- Two posts hold a beam with a small pneumatic ejector above a machine's top plate.
- Datum: the top plate's upper face, on the post's axis.
- Top plate: 6 mm steel, with a countersunk 6.6 mm hole from below for an M6 x 20 screw.
- Beam: underside at 116 mm, 12 mm thick, with a 9 mm hole and a washer, so that the beam can be shifted when it is set. An M6 x 25 screw reaches 11 mm into the post.
- The beam's nearest edge is 17 mm from the axis.
- The posts are 130 mm apart. If the ejector jams, it pushes with 39 N along the line of the posts, 126 mm to one side of it and up to 148 mm above the datum.
- The post must stand firm on its one screw. 40 a year.

With one screw at its foot, the post is kept from tipping by the width of that foot. The jam twists the beam with 39 x 0.126 = 4.9 N m, which puts 38 N across each post at its top: 4.4 N m at the foot. The push itself adds 19.5 N at 148 mm, or 2.9 N m. Together that is 5.3 N m.

Inside its chamfer, a 30 mm bar tips about an edge 14 mm from the screw, so the screw must hold 5.3 / 0.014 = 380 N. A tightened M6 clamps with several times that. The bar also stays inside the beam's edge.

Bending stress is 2 MPa, so aluminium 6061-T6 is ample and cuts quickly. The bar is faced square to 116 mm, since its ends set the beam's height and level, chamfered by 1 mm, and tapped M6, 16 mm deep, at both ends.

The part in CadQuery (millimetres):

```python
"""Beam post."""

import cadquery as cq

PITCH = {3: 0.5, 4: 0.7, 5: 0.8, 6: 1, 8: 1.25, 12: 1.75, 16: 2}

DECK_Z = 600
MAG_H = 300
WEAR_T = 4
LANE_Z = DECK_Z + WEAR_T
TALL_Z = 792
BEAM_Z = LANE_Z + MAG_H + 4
COLUMN_D = 30


def thread(body, d, depth, face):
    """A blind thread, drilled three pitches deeper."""
    core = round(d - PITCH[d] + 0.001, 1)
    return body.faces(face).workplane().cboreHole(core, d, depth, depth + 3 * PITCH[d])


d = COLUMN_D
length = BEAM_Z - TALL_Z
screw = 6
depth = 16
edge = 1

bar = cq.Workplane("XY").circle(d / 2).extrude(length).edges("%CIRCLE").chamfer(edge)
bar = thread(bar, screw, depth, "<Z")
bar = thread(bar, screw, depth, ">Z")

result = bar
```
